- What it does: closes a quadcopter's arm clamp from above and is the floor of the electronics bay.
- Datum: centre line x = 0, nose toward -y, mm.
- Below: four 6 mm arms. Their M3 screws come up from below at (±45.1, -78.2), (±42, 38.1), (0, -55) and (0, 29.5), and must hold here.
- Four M3 board screws at (±15.25, -45.5) and (±15.25, -15) must also hold here, then carry on upward. Rubber grommets 6.2 mm across stand flat on the deck round them.
- M3 screws pass freely into standoffs at (±14.2, -74.3) and (±14.2, 10).
- A video transmitter is screwed down with M2 at (±12.75, -106.6) and (±12.75, -81.1).
- Cooling air for the speed controller, centred at (0, -30.25), comes from below.
- An LED module, 22.4 mm wide and 15 mm long, is taped to the underside at (0, -29) and shines down.
- Each arm is pushed up at its motor, about 95 mm outside the clamp: 25 N in flight, 44 N in a hard landing on two feet.
- Low cost; 2,000 a year; outdoors.

The deck is a flat plate with threads in it, and 3 mm phenolic laminate won't hold a tapped M3 thread for long. So I rout the plate and press metal nuts into it.

The ten M3 nuts go in from above. Their screws come from below and pull each nut's flange down onto its seat, not out of the plate. The seats are 6.5 mm wide and 1.5 mm deep, so the nuts lie flush and the grommets stand flat. That leaves 1.5 mm of laminate under each flange. The transmitter's M2 nuts press into 3.1 mm holes. The standoff screws get plain 3.2 mm holes.

Lobes reach out over each arm beyond its screw, because a lifting motor presses the arm up against that edge.

An 18 x 34 mm window with round ends lets air through to the speed controller. It leaves 4.5 mm of plate beside the nearest nut seat. The LED module spans the window, with 2.2 mm of deck at each side for its tape. It covers 15 mm of the length, about half the opening, so the air passes at the two ends.

The model, in build123d:

```python
"""Deck."""

from math import cos, radians, sin
from build123d import *

DECK_T = 3
M3_CLEAR = 3.2
CORNER_R = 1.3  # routed corners
FRONT = ((142.5, -98), -11.5, -1)
REAR = ((127.5, 98), 35, 1)
ARM_NECK_U, ARM_NECK_HALF, ARM_TAPER = -14, 5.4, 0.029
FRONT_LOBE_U, REAR_LOBE_U, LOBE_NOSE, LOBE_NOSE_HALF, LOBE_SCREW_IN = -96, -101, 5, 3.7, 3.4
POST_X = 14.2
FRONT_POST = (POST_X, -74.3)
MID_POST = (POST_X, 10)
KEY_SCREWS = [(0, -55), (0, 29.5)]
STACK_Y = -30.25
STACK_PITCH = 30.5
PRESS_NUT_SHANK = 4.2
PRESS_NUT_H = 1.5
PRESS_NUT_SEAT = 6.5
NOSE_HALF, WAIST_HALF, WAIST_Y, HIP_X, HIP_Y, DECK_END = 17, 26.3, (-66.2, -0.5), 22.8, 4.8, 39.5
DECK_NOSE = -110
DECK_WINDOW = (18, 34)  # air from below reaches the speed controller through it
VTX_Y = -93.85
VTX_PITCH = 25.5
VTX_NUT_D = 3.1


def twins(*places):
    return [(side * x, y) for x, y in places for side in (1, -1)]


def whole(half):
    """A symmetric outline from its left half."""
    points = [*half, *((-x, y) for x, y in reversed(half) if x)]
    return [p for k, p in enumerate(points) if p[0] or p[1] != points[k - 1][1]]


def square(y, pitch):
    return twins((pitch / 2, y - pitch / 2), (pitch / 2, y + pitch / 2))


def on_arm(arm, u, v=0):
    (x, y), sweep, hand = arm
    c, s = cos(radians(sweep)), sin(radians(sweep))
    return x + u * c - hand * v * s, y + u * s + hand * v * c


def arm_edge(arm, u, side):
    return on_arm(arm, u, side * (ARM_NECK_HALF + (ARM_NECK_U - u) * ARM_TAPER))


def edge_at(arm, side, axis, value):
    """Where an arm's edge reaches an x (axis 0) or a y (axis 1)."""
    a, b = arm_edge(arm, 0, side), arm_edge(arm, -1, side)
    return arm_edge(arm, -(value - a[axis]) / (b[axis] - a[axis]), side)


def lobe(arm, u):
    """End of the lobe that clamps an arm, from its front edge round to its rear edge."""
    aft = arm[2]
    return [arm_edge(arm, u, -aft), on_arm(arm, u + LOBE_NOSE, -aft * LOBE_NOSE_HALF), on_arm(arm, u + LOBE_NOSE, aft * LOBE_NOSE_HALF), arm_edge(arm, u, aft)]


FRONT_LOBE_SCREW, REAR_LOBE_SCREW = on_arm(FRONT, FRONT_LOBE_U - LOBE_SCREW_IN), on_arm(REAR, REAR_LOBE_U - LOBE_SCREW_IN)
ARM_SCREWS = [*twins(FRONT_LOBE_SCREW, REAR_LOBE_SCREW), *KEY_SCREWS]
STACK_SCREWS, VTX_SCREWS = square(STACK_Y, STACK_PITCH), square(VTX_Y, VTX_PITCH)
SHORT_POSTS = twins(FRONT_POST, MID_POST)
CLAMP_HALF = [edge_at(FRONT, 1, 0, NOSE_HALF), *lobe(FRONT, FRONT_LOBE_U), edge_at(FRONT, -1, 0, WAIST_HALF), (WAIST_HALF, WAIST_Y[1]), (HIP_X, HIP_Y),
              edge_at(REAR, -1, 0, HIP_X), *lobe(REAR, REAR_LOBE_U), edge_at(REAR, 1, 1, DECK_END)]


def outline(points, radius=0, plane=Plane.XY):
    with BuildSketch(plane) as sketch:
        Polygon(*points, align=None)
        if radius:
            fillet(sketch.vertices(), radius)
    return sketch.sketch


def plate(points, thickness, holes, radius=CORNER_R):
    """A flat piece from its outline and its holes, {diameter: places}."""
    with BuildPart() as piece:
        extrude(outline(points, radius), amount=thickness)
        for diameter, places in holes.items():
            with Locations(*places):
                Hole(diameter / 2)
    return piece.part


with BuildPart() as piece:
    add(plate(whole([(NOSE_HALF, DECK_NOSE), *CLAMP_HALF]), DECK_T, {M3_CLEAR: SHORT_POSTS, VTX_NUT_D: VTX_SCREWS}))
    with Locations(*[(x, y, DECK_T) for x, y in ARM_SCREWS + STACK_SCREWS]):  # the press nuts lie flush
        CounterBoreHole(PRESS_NUT_SHANK / 2, PRESS_NUT_SEAT / 2, PRESS_NUT_H)
    with BuildSketch():
        with Locations((0, STACK_Y)):
            SlotOverall(DECK_WINDOW[1], DECK_WINDOW[0], rotation=90)
    extrude(amount=DECK_T, mode=Mode.SUBTRACT)

result = piece.part
```
